The head of a lifting column is a 24.5 mm steel plate, from which a screw hangs with 25 kN. The plate alone bends too much, and this piece, on top, must stiffen it. From the screw's axis: the plate rests on ledges at 291 mm to each side, 114 mm forward, with M12 bolts 24 mm before and behind that point and an 8 mm dowel at it. A bearing housing with a 176 mm flange stands on the lower plate round the screw. A gearbox shaft comes up 162 mm forward, with four M8 screw heads on a 130 mm circle. A gear case on top is held by six M8 screws: at ±95 mm, 231 forward; ±106, 71 forward; ±95, 89 behind. Column walls stand at ±311 mm; from 74 mm forward to the rear, the roller rails on their inner faces reach in to ±246 mm. From 45 mm forward to the rear, moving arms pass at ±205 mm. A hood limits the front to 274 mm. 12 a year.

The screw hangs between the ledges and 114 mm behind their line, so the head is bent across and twisted as well. Thickness helps most: a 25 mm plate in S355 doubles the section to 49.5 mm. Across the middle, where the openings leave 138 mm, 25 kN on a 582 mm span gives about 65 MPa, if the weld all round makes both plates act as one. The lower plate has the same outline, so there is no step for a fillet, and a square edge would leave no groove. This plate's lower edge therefore has a 4 mm bevel all round, no deeper, as the rear bolt holes begin 6 mm from the edge. The bead is ground flush, as the column walls are 1 mm away. The rear corners beside those walls are rounded to 5 mm, so that the bevel can run round them, and the lower plate's designer is asked for the same radius. The shear between the plates, 1.5 x 12.5 kN / 49.5 mm = 380 N/mm, then puts about 47 MPa on the front and rear seams. The twist adds to the rear one: at the ledges' inner ends, where the plate is 109 mm wide, 12.5 kN x 131 mm / (2 x 109 mm x 24.75 mm) = 304 N/mm, or 76 MPa. The 123 MPa in all is about half of what a weld in S355 bears.

The plate spreads to ±310 mm at the ledges and narrows to ±186 mm between the moving arms. A 184 mm opening lets the bearing housing stand on the lower plate, which alone carries its seat. The gearbox screws get 18 mm holes, so that their heads sink in. Bolts and dowels pass through 13.5 mm holes. The gear case's six M8 threads are tapped here.

The blank is laser-cut and its lower edge bevelled, then it is drilled and tapped in a jig before welding.

CAD program (CadQuery, mm):

```python
"""Head doubler."""

import math
import cadquery as cq

SIDES = (1, -1)
CLEAR = {3: 3.4, 4: 4.5, 5: 5.5, 6: 6.6, 8: 9, 10: 11, 12: 13.5, 16: 17.5}
MODULE = 3
PINION_H = 25
GEARBOX = {
    "steering": dict(flange=90, pilot=80, circle=100, screw=6, shaft=22, key=6, keyway=2.8, shoulder=38, seat=PINION_H, end=8, body=80, length=118, turn=45),
    "lift": dict(flange=120, pilot=110, circle=130, screw=8, shaft=32, key=10, keyway=3.3, shoulder=55, seat=25, end=12, body=115, length=125, turn=0),
}
MAST_X = 311
MAST_FRONT = 436
DOUBLER_T = 25
WELD_BEVEL = 4  # the outline's outer corners need a larger radius than this
LEDGE_BLOCK = (40, 80, 100)
HEAD_BOLT_PITCH = 48
LEDGE_AT = (MAST_X - LEDGE_BLOCK[0] / 2, MAST_FRONT + LEDGE_BLOCK[1] / 2)
GEARBOX_HOLE = 50
SCREW_Y = 590
LIFT_WHEEL_TEETH = 60
LIFT_PINION_TEETH = 48
LIFT_MOTOR_Y = SCREW_Y - MODULE * (LIFT_WHEEL_TEETH + LIFT_PINION_TEETH) / 2
THRUST_FLANGE_D = 176
THRUST_SPOT = THRUST_FLANGE_D + 4
CASE_HALF = 115
CASE_Y = (339, 699)
ARM_X = 205
ARM_BACK = 545


def mirrored(corners):
    return [(-c[0], *c[1:]) for c in corners]


def symmetric(half):
    return [*half, *mirrored(half)[::-1]]


def circle_of(diameter, count, start=45, at=(0, 0)):
    turns = [math.radians(start + 360 * k / count) for k in range(count)]
    return [(at[0] + diameter / 2 * math.cos(a), at[1] + diameter / 2 * math.sin(a)) for a in turns]


def slab(corners, thickness):
    """Extrudes an outline through corners (x, y, radius) up from z = 0."""
    body = cq.Workplane("XY").polyline([c[:2] for c in corners]).close().extrude(thickness)
    for x, y, radius in corners:
        body = body.edges(cq.selectors.NearestToPointSelector((x, y, thickness / 2))).fillet(radius)
    return body


def both_sides(points):
    return [*points, *mirrored(points)]


HEAD_BOLTS = both_sides([(LEDGE_AT[0], LEDGE_AT[1] + s * HEAD_BOLT_PITCH / 2) for s in SIDES])
HEAD_DOWELS = both_sides([LEDGE_AT])  # clearance holes here: reamer and dowels go down through them to the lower plate and the ledges
CASE_BOLTS = both_sides([(CASE_HALF - 20, CASE_Y[0] + 20), (CASE_HALF - 9, sum(CASE_Y) / 2), (CASE_HALF - 20, CASE_Y[1] - 20)])
LIFT_BOX_SCREWS = circle_of(GEARBOX["lift"]["circle"], 4, at=(0, LIFT_MOTOR_Y))
HEAD_OUTLINE = symmetric([(CASE_HALF + 10, CASE_Y[0] - 3, 15), (215, 352, 15), (MAST_X - 1, 440, 10), (MAST_X - 1, 513, 5), (236, 513, 15), (ARM_X - 19, ARM_BACK, 15), (ARM_X - 19, CASE_Y[1] + 9, 25)])


def make_head_doubler():
    """Welded onto the head plate all round: the screw hangs 114 beside the line of the ledges.

    The screw's axis is at x = 0, y = 590; forward is -y, and the underside is z = 0.
    """
    return (
        slab(HEAD_OUTLINE, DOUBLER_T)
        .faces("<Z").edges().chamfer(WELD_BEVEL)  # the groove for the weld, whose bead is ground flush
        .faces(">Z").workplane(origin=(0, 0, DOUBLER_T))
        .pushPoints([(0, SCREW_Y)]).hole(THRUST_SPOT + 4)  # for the thrust housing
        .pushPoints([(0, LIFT_MOTOR_Y)]).hole(GEARBOX_HOLE)
        .pushPoints(LIFT_BOX_SCREWS).hole(18)
        .pushPoints(HEAD_BOLTS + HEAD_DOWELS).hole(CLEAR[12])
        .pushPoints(CASE_BOLTS).hole(8)
    )


result = make_head_doubler()
```
